When our tractor drives up to its charging dock, two sprung pins touch it first and tell it that a dock is there. Design what each pin touches.

The pins carry 24 V and under 1 A. Take the pin's nominal point as origin. The tractor may stop 12 mm to either side, and its height varies by 6 mm. The contact lies in a 4 mm deep pocket in an upright plastic plate 20 thick, and should stand 2 mm proud of it, to wear. Live charging plates begin 25 mm above and below the origin. The other pilot's origin is 82 mm away to one side. A lead must be joined from behind the plastic. Nothing may stand out of the contact's face. The dock is indoors but dusty. Two per tractor make 300 a year.

The pin must always find clean, flat metal. Copper conducts well and doesn't rust, and a small bar milled on its outline and drilled needs no tool.

It is 55 long, 20 high and 6 thick: 4 in the pocket and 2 proud. A height of 20 covers the 6 mm up and down, and leaves 15 mm of plastic to each live plate. Between the two pilots 27 mm remain.

Two M4 countersunk screws, 38 apart, hold it, with their heads level with the face. One can run through the plastic as the lead's terminal. Between the heads there are 29 mm of plain copper, so the centre of a pin that lands 12 mm off is still 2.5 mm clear of them. The corners have a 3.2 mm radius, which a 6 mm cutter can match in the pocket.

The model, in CadQuery:

```python
"""Pilot contact."""

import cadquery as cq

CLEAR = {3: 3.4, 4: 4.5, 5: 5.5, 6: 6.6, 8: 9, 10: 11, 16: 17.5}  # ISO 273 medium


def grid(us, vs):
    return [(u, v) for u in us for v in vs]


def both(size, middle=0):
    return (middle - size, middle + size)


CONTACT_T = 6
CONTACT_R = 3.2
PILOT_L = 55
PILOT_W = 20
PILOT_PITCH = 38


def countersinks(body, d, points, head=2.24):
    """For ISO 10642 screws, whose heads lie on the plane."""
    return (
        body.faces(">Z")
        .workplane(origin=(0, 0, 0))
        .pushPoints(points)
        .cskHole(CLEAR[d], head * d, 90)
    )


length = PILOT_L
width = PILOT_W
screw = 4
places = both(PILOT_PITCH / 2)

plate = (
    cq.Workplane("XY")
    .rect(length, width)
    .extrude(-CONTACT_T)
    .edges("|Z")
    .fillet(CONTACT_R)
)
plate = countersinks(plate, screw, grid(places, (0,)))

result = plate
```
